Behind a hatch in a sweeper's left flank, the operator finds a display, a battery isolator, a charging socket and a reset button. The opening in the 2 mm aluminium skin is 256 mm long and 293 mm high; its outer face is the datum for depth, and cables begin 90 mm in. The units measure 130 × 90, 56 × 64, 56 × 64 and 40 × 44 mm, and the tallest stands 40 mm with its knob. Each has two M4 screws, 14 mm further apart than its height, and a lead from the middle of its back; the isolator has two, 10 mm thick and 14 mm apart between centres. Plugging in pushes with 150 N, daily and in any weather. Volume: 200 a year.

The units must sit deep enough for the hatch to shut. I bend a pan from 3 mm aluminium 5052 and bond its two flanges behind the skin, which is the same metal and expands with it.

The floor lies 66 mm in, so the tallest unit stays 24 mm behind the closed hatch. The pan's walls stand 7.5 mm outside the opening's upper and lower edges. It is 172 mm long, enough for the three small units side by side under the display. Its ends are open, so two bends a side make it and no corners need welding.

The flanges give about 8,400 mm² of bond, and 150 N on a plug loads it with 0.02 MPa on average. The charging socket sits low, 79 mm from the lower wall and 232 mm from the upper, so the lower flange takes 112 N. The wall pulls 18 mm beside the middle of that bond, which raises the stress at its edge to about 0.14 MPa; an elastic polyurethane adhesive bears over 1 MPa. Eight self-clinching M4 nuts spare the soft sheet from threads, and each unit's leads leave through a 36 mm hole.

The model, in CadQuery:

```python
"""Service panel. x runs aft, y up the flank, z out of it from the skin's outer face; the opening spans x 719 to 975 and y 275 to 568."""

import cadquery as cq

SKIN = 2
HATCH_Y = (722, 972)
HATCH_UP = (278, 565)
CLINCH = {4: (5.4, 7.9, 2), 5: (6.4, 8.7, 2), 6: (8.7, 11, 4), 8: (10.5, 12.7, 5.5)}  # self-clinching nuts: hole, body, height
BOX = (450, 310)
BOX_AT = (455, 725)
UNITS = {  # width, length, height without knob, and places; this panel carries only the four in ON_SERVICE
    "Computer": (190, 120, 60, [(344, 790)]),
    "Satellite receiver": (80, 100, 35, [(485, 790)]),
    "Router": (80, 100, 30, [(570, 790)]),
    "Safety relay": (45, 100, 60, [(638, 790)]),
    "Box fan": (66, 66, 30, [(BOX_AT[0] + BOX[0] / 2, 660)]),
    "Box vent": (66, 66, 14, [(BOX_AT[0] - BOX[0] / 2, 805)]),
    "Traction controller": (120, 100, 50, [(402, 668)]),
    "Brushless driver": (70, 100, 35, [(229, 668), (303, 668)]),
    "Main converter": (90, 100, 50, [(415, 802), (318, 802)]),
    "Small converter": (60, 100, 30, [(236, 802)]),
    "Display": (130, 90, 18, [(845, 490)]),
    "Isolator": (56, 64, 26, [(808, 345)]),
    "Charge socket": (56, 64, 26, [(870, 345)]),
    "Reset button": (40, 44, 12, [(923, 345)]),
    "Contactor": (50, 70, 70, [(298, 762), (298, 655)]),
    "Fuse holder": (36, 80, 35, [(305, 548)]),
    "Fuse box": (50, 140, 40, [(362, 520)]),
    "Water valve": (36, 44, 55, [(-296, 630)]),
    "Water pump": (64, 110, 62, [(-302, 798)]),
}


def grid(a, b, about=(0, 0)):
    return [(about[0] + u, about[1] + v) for u in sorted({-a / 2, a / 2}) for v in sorted({-b / 2, b / 2})]


def bend(sheet, corners, x, r):
    """Rounds the edges along x whose middles lie at x and these corners (y, z)."""
    edges = [sheet.edges(cq.selectors.NearestToPointSelector((x, y, z))).val() for y, z in corners]
    return sheet.newObject(edges).fillet(r)


def ears(*names):
    """The two screws of each of these units."""
    return [at for name in names for middle in UNITS[name][3] for at in grid(0, UNITS[name][1] + 14, middle)]


ON_SERVICE = ("Display", "Isolator", "Charge socket", "Reset button")
SERVICE_DEEP = 66

low, high, back = HATCH_UP[0] - 12, HATCH_UP[1] + 12, -SERVICE_DEEP - 1.5
start, width = HATCH_Y[0] + 56, 172
t, r = 3, 4  # sheet thickness, inside bend radius

section = [
    (low - 30, -SKIN),
    (low + t / 2, -SKIN),
    (low + t / 2, back + t / 2),
    (high - t / 2, back + t / 2),
    (high - t / 2, -SKIN),
    (high + 30, -SKIN),
    (high + 30, -SKIN - t),
    (high + t / 2, -SKIN - t),
    (high + t / 2, back - t / 2),
    (low - t / 2, back - t / 2),
    (low - t / 2, -SKIN - t),
    (low - 30, -SKIN - t),
]
panel = cq.Workplane("YZ", origin=(start, 0, 0)).polyline(section).close().extrude(width)
panel = bend(panel, [section[k] for k in (2, 3, 7, 10)], start + width / 2, r)
panel = bend(panel, [section[k] for k in (1, 4, 8, 9)], start + width / 2, r + t)

floor = cq.Workplane("XY", origin=(0, 0, back - 5))
screws = floor.pushPoints(ears(*ON_SERVICE)).circle(CLINCH[4][0] / 2).extrude(10)
openings = floor.pushPoints([UNITS[name][3][0] for name in ON_SERVICE]).circle(36 / 2).extrude(10)

result = panel.cut(screws).cut(openings)
```
